This piece carries the robot arm's column beside a massage bed and ties it to the bed's floor plate. x runs from the bed's centreline, y from the first thread row.

- Floor plate: lies below, ends at x = 273; M10 threads at x = 175 and 245, y = 0, 150 and 300. A tray ends at x = 141.
- Bed panel, x = 273 to 275: its window spans y = -35 to 335.
- Side cabinet, inner faces: x = 636, y = -83 and 384, corners R36.
- Welded on top: a 120 mm square post at (498, 205); 40 mm posts at (300, -63), (300, 364), (615, -10), (615, 311); the column's M4 earth stud at (210, 75).
- Welded below: 60 mm castor pads at (346, 8), (346, 275), (560, 175).

The post brings 220 N m. Cooling air must leave downward through at least 80 cm². Indoors, 150 a year.

One flat plate does the whole job: a tongue that laps the floor plate and a wide part that floors the side cabinet. The tongue runs from y = -30 to 330, 5 mm inside the window at each side, and starts at x = 150, clear of the tray. The plate widens only from x = 279, outside the bed's panel, and stops 1 mm short of the cabinet walls.

It is 15 mm S235. Even with all of the post's 220 N m on it, the 360 mm tongue would see 220 N m / 12.2 cm³ = 18 MPa across a row of screw holes. Six 12 mm holes take M10 screws from above, with 1 mm of play all round for welding errors.

Six slots of 110 × 15 mm open 96 cm² for the air. They lie at y = -35 to 75, clear of the castor pads and the post. Laser cutting makes outline, holes and slots in one go, and the plate is powder coated after welding, with the earth stud masked so that it stays bare.

The part in FreeCAD (millimetres):

```python
"""Wing plate."""

import FreeCAD as App
import Part
from FreeCAD import Vector

SHEET = 2  # all white panels
FLOOR_T = 15
SIDE_IN = 279
SIDE_OUT = 638
SIDE_FOOT = -85
SIDE_HEAD = 386
SIDE_R = 38
SIDE_FAN_X = 460
WING_IN, WING_TONGUE = 150, (-30, 330)  # where the wing plate laps the floor plate
WING_BOLTS = [(x, y) for x in (175, 245) for y in (0, 150, 300)]


def round_corners(box, x, radius):
    """Round the two upright edges of a plate at x."""
    edges = [e for e in box.Edges
             if abs(e.CenterOfMass.x - x) < 0.01 and abs(e.CenterOfMass.z - FLOOR_T / 2) < 0.01]
    return box.makeFillet(radius, edges)


def slot(x, y, length, width):
    """An upright slot along y, centred on (x, y)."""
    r = width / 2
    h = length / 2 - r
    a, b = Vector(x + r, y - h, 0), Vector(x + r, y + h, 0)
    c, d = Vector(x - r, y + h, 0), Vector(x - r, y - h, 0)
    wire = Part.Wire([
        Part.LineSegment(a, b).toShape(),
        Part.Arc(b, Vector(x, y + h + r, 0), c).toShape(),
        Part.LineSegment(c, d).toShape(),
        Part.Arc(d, Vector(x, y - h - r, 0), a).toShape(),
    ])
    return Part.Face(wire).extrude(Vector(0, 0, FLOOR_T))


def wing_plate():
    edge = SHEET + 1
    tongue = Part.makeBox(SIDE_IN - WING_IN, WING_TONGUE[1] - WING_TONGUE[0], FLOOR_T,
                          Vector(WING_IN, WING_TONGUE[0], 0))
    tongue = round_corners(tongue, WING_IN, 10)
    side = Part.makeBox(SIDE_OUT - edge - SIDE_IN, SIDE_HEAD - SIDE_FOOT - 2 * edge, FLOOR_T,
                        Vector(SIDE_IN, SIDE_FOOT + edge, 0))
    side = round_corners(side, SIDE_OUT - edge, SIDE_R - edge)
    plate = side.fuse(tongue).removeSplitter()

    cuts = [Part.makeCylinder(6, FLOOR_T, Vector(x, y, 0)) for x, y in WING_BOLTS]
    cuts += [slot(SIDE_FAN_X + k * 30, 20, 110, 15) for k in range(-2, 4)]  # cooling air leaves through the floor
    return plate.cut(cuts)


result = wing_plate()
Part.show(result)
```
